A truck's drive wheel, its steering bearing and both motors hang on one carrier, which slides up and down by 6 mm each way. Design that carrier.

Positions from the steering axis, x across and y rearward:

- From below: a slewing ring, 295 mm outside, with eight M10 threads on a 270 mm circle.
- From above, on the same axis: the traction motor, spigot 210 x 4 mm, four M8 on 230 mm.
- Steering gearmotor at (-181.5, 0): spigot 60 mm, four M8 on 88 mm. Its pinion meshes with a gear centred by the ring.
- Two 40 mm guide posts at (±282, 0), each with a flange on top and four M10 on 68 mm. A spring presses on each with up to 3.5 kN.
- Two locking cylinders at (±200, -77), with 16 mm rods passing down and M8 screws 30 mm to each side.
- A gear sensor, M12 x 1, at (-110, 110).
- An oil tank stands beyond x = 183, y = 53.
- Wheel load up to 8 kN. 400 a year.

All the units bolt to one level, so a flat plate does the job: S355, 20 mm thick, laser-cut, then drilled and tapped.

What matters is that ring, motor and gearmotor sit true to each other, because gears mesh between them. The 295 mm recess, 3 mm deep, and the 210 and 60 mm bores are therefore milled in one set-up. The laser leaves stock in the bores for that.

By itself the plate is weakest across the 210 mm bore, where 95 mm of it is left, 17 mm thick over the recess. The spring at 282 mm and half the ring's load, at 86 mm on average, bend it with 3.5 kN x 196 mm. That gives some 150 MPa, under half the yield strength of 345 MPa, and the ring bolted beneath takes part of it. Outside the ring, the weakest section runs across the gearmotor's bore, where the spring on that side has a lever of 100 mm. 3.5 kN x 100 mm on the 105 mm of plate left there gives some 50 MPa. The thickness serves stiffness and thread depth more than strength.

The posts pass through 41.5 mm holes with play, since their bushes guide them and the flanges are bolted down afterwards. The locking rods have 22 mm holes for the same reason.

Beside the tank the rear edge stops at y = 46, which leaves 7 mm.

CAD program (CadQuery, mm):

```python
"""Drive cradle. Carries and centres the slewing ring and both motors; two springs press it toward the floor.

y runs rearward from the truck's bumper, so the steering axis stands at (0, STEER_Y); z = 0 is the underside, where the ring sits.
"""

import math
import cadquery as cq

SIDES = (1, -1)
CLEAR = {3: 3.4, 4: 4.5, 5: 5.5, 6: 6.6, 8: 9, 10: 11, 12: 13.5, 16: 17.5}  # ISO 273 clearance holes
DRIVE_T = 20
STEER_Y = 315
STEER_M, STEER_Z1, STEER_Z2 = 3, 17, 104
STEER_X = -STEER_M * (STEER_Z1 + STEER_Z2) / 2
RING_SEAT = 3
RING_OD = 295
RING_PCD = 270
RING_HOLE = 210
MOTOR_PCD = 230
GEARMOTOR_PCD = 88
GEARMOTOR_SPIGOT = 60
STEER_SENSOR = (-110, 425)
GUIDE_X = 282
GUIDE_D = 40
GUIDE_PCD = 68
LOCK_AT = (200, 238)
LOCK_ROD = 16
LOCK_HOLES = [(-30, 0), (30, 0)]


def sin(a):
    return math.sin(math.radians(a))


def cos(a):
    return math.cos(math.radians(a))


def circle_of(diameter, count, start=0.0, centre=(0, 0)):
    return [(centre[0] + diameter / 2 * cos(start + 360 * k / count), centre[1] + diameter / 2 * sin(start + 360 * k / count)) for k in range(count)]


def shifted(points, dx, dy):
    return [(x + dx, y + dy) for x, y in points]


def mirrored(points):
    """A right half, followed by its left half."""
    return [*points, *((-p[0], *p[1:]) for p in reversed(points) if p[0])]


GUIDES = [(s * GUIDE_X, STEER_Y) for s in SIDES]
GUIDE_BOLTS = [p for guide in GUIDES for p in circle_of(GUIDE_PCD, 4, 45, guide)]
LOCKS = mirrored([LOCK_AT])
LOCK_BOLTS = mirrored(shifted(LOCK_HOLES, *LOCK_AT))


def cradle_plate(stock=0):
    """The cradle as it is cut; stock is what the mill takes out of the two motors' bores."""
    side, half = GUIDE_X + 37, 46
    # (x, y, corner radius)
    corners = mirrored([(60, 163, 80), (246, 214, 15), (250, 240, 10), (side, STEER_Y - half, 15), (side, STEER_Y + half, 15), (174, STEER_Y + half, 20), (150, 440, 30), (55, 468, 80)])
    plate = (
        cq.Workplane("XY", origin=(0, 0, DRIVE_T))
        .polyline([(x, y) for x, y, _ in corners])
        .close()
        .extrude(-DRIVE_T)
    )
    for x, y, radius in corners:
        plate = plate.edges(cq.selectors.NearestToPointSelector((x, y, DRIVE_T / 2))).fillet(radius)
    return (
        plate
        .pushPoints([(0, STEER_Y)]).hole(RING_HOLE - 2 * stock)
        .pushPoints(circle_of(RING_PCD, 8, 22.5, (0, STEER_Y))).hole(CLEAR[10])
        .pushPoints([(STEER_X, STEER_Y)]).hole(GEARMOTOR_SPIGOT - 2 * stock)
        .pushPoints(circle_of(GEARMOTOR_PCD, 4, 45, (STEER_X, STEER_Y)) + circle_of(MOTOR_PCD, 4, 45, (0, STEER_Y)) + LOCK_BOLTS).hole(8)
        .pushPoints([STEER_SENSOR]).hole(12)
        .pushPoints(GUIDES).hole(GUIDE_D + 1.5)
        .pushPoints(GUIDE_BOLTS).hole(10)
        .pushPoints(LOCKS).hole(LOCK_ROD + 6)
    )


ring_seat = cq.Workplane("XY").center(0, STEER_Y).circle(RING_OD / 2).extrude(RING_SEAT)

result = cradle_plate().cut(ring_seat)
```
